This panel closes a window in a robot arm's cover from below and carries the arm's connections. The datum is the elbow axis at the panel's upper face. The cover's inner roof is 3.4 mm above it there and falls by 0.09 mm per mm toward the front; the window runs from 63 to 162 mm ahead and is 55 mm wide. An M32 conduit fitting stands upright on the axis, with a nut 42 mm across corners below. In the window come two M12 air fittings, a 12 mm push button and a 15-pole D-sub socket (cut-out 20.5 by 11.5 mm, screws 25 mm apart). Two legs support it at 21.5 to 33 mm on each side of the axis, and a prop near the front end. All three are TIG-welded to it with 2 mm seams: its side edges to the legs' bends, its front end to the prop. The conduit pulls with up to 50 N. Indoors; 400 a year.

The conduit needs a level seat, while the window slopes. If the panel ran on level it would hit the roof about 38 mm ahead of the axis. I bend it once, 30 mm ahead, by 5.1°, and from there it stays about 0.7 mm under the roof.

It is 2 mm DC01 steel, laser-cut and 60 mm wide, so it overlaps the window by 2.5 mm on each side and by 5 mm at the front. It ends 24 mm behind the axis, just past the conduit's nut.

On the slope, the air fittings stand side by side, 26 mm apart. The button is ahead of them on the middle line, with the D-sub beside it, whose opening has notches for its screws. All openings are cut in the flat before bending, and none lies near the bend. Paint covers the panel, because it shows through the window.

CAD program (CadQuery, mm):

```python
"""Top panel. Level under the conduit's fitting, at z = 0; ahead of it, it follows the cover's slope."""

import math
import cadquery as cq

SHEET = 2  # panels and brackets


def both(*places):
    """Places on both sides of a link's middle plane."""
    return [(x, side * y) for side in (1, -1) for x, y in places]


def polar(r, angle):
    return r * math.cos(math.radians(angle)), r * math.sin(math.radians(angle))


AIR_THREAD = 12
CONDUIT_THREAD = 32
DSUB_CUT = (20.5, 11.5)
DSUB_PITCH = 25
ROOF_SLOPE = 0.09
TOP_BEND_X = 30
TOP_FROM = -24
TOP_L = 138
TOP_W = 60
TOP_TILT = math.degrees(math.atan(ROOF_SLOPE))
TOP_AIR, TOP_BUTTON, TOP_DSUB = both((86, 13)), (117, 0), (113, -20)  # along the sloping part

t = SHEET
run, drop = polar(TOP_L, TOP_TILT)
nx, nz = polar(t / 2, 90 - TOP_TILT)  # from the sheet's middle to its sloping face

TOP_SLOPE = cq.Plane(
    origin=(TOP_BEND_X + nx, 0, -t / 2 + nz), xDir=(nz, 0, -nx), normal=(nx, 0, nz)
)  # the sloping face of the top panel

# For a D-sub's body, with a notch for each screw lock.
dsub_opening = (
    cq.Workplane("XY")
    .rect(*DSUB_CUT)
    .extrude(2 * t, both=True)
    .edges("|Z")
    .fillet(2)
    .union(cq.Workplane("XY").slot2D(DSUB_PITCH + 3.2, 3.2).extrude(2 * t, both=True))
    .translate((*TOP_DSUB, 0))
)

# The section of a sheet that is bent at an inner radius of one thickness.
bend_x = TOP_BEND_X - 1.5 * t * math.tan(math.radians(TOP_TILT / 2))  # the bend's axis
bend_z = -2 * t
outer_x, outer_z = polar(2 * t, 90 - TOP_TILT)
inner_x, inner_z = polar(t, 90 - TOP_TILT)

panel = (
    cq.Workplane("XZ")
    .moveTo(TOP_FROM, 0)
    .lineTo(bend_x, 0)
    .tangentArcPoint((bend_x + outer_x, bend_z + outer_z), relative=False)
    .lineTo(TOP_BEND_X + run + nx, -t / 2 - drop + nz)
    .lineTo(TOP_BEND_X + run - nx, -t / 2 - drop - nz)
    .lineTo(bend_x + inner_x, bend_z + inner_z)
    .tangentArcPoint((bend_x, -t), relative=False)
    .lineTo(TOP_FROM, -t)
    .close()
    .extrude(TOP_W / 2, both=True)
)

panel = (
    panel.copyWorkplane(cq.Workplane("XY"))
    .circle((CONDUIT_THREAD + 0.4) / 2)
    .cutBlind(-t)
)

panel = (
    panel.copyWorkplane(cq.Workplane(TOP_SLOPE))
    .pushPoints([*TOP_AIR, TOP_BUTTON])
    .circle((AIR_THREAD + 0.4) / 2)
    .cutBlind(-t)
)

panel = panel.cut(cq.Workplane(obj=dsub_opening.val().moved(cq.Location(TOP_SLOPE))))

result = panel
```
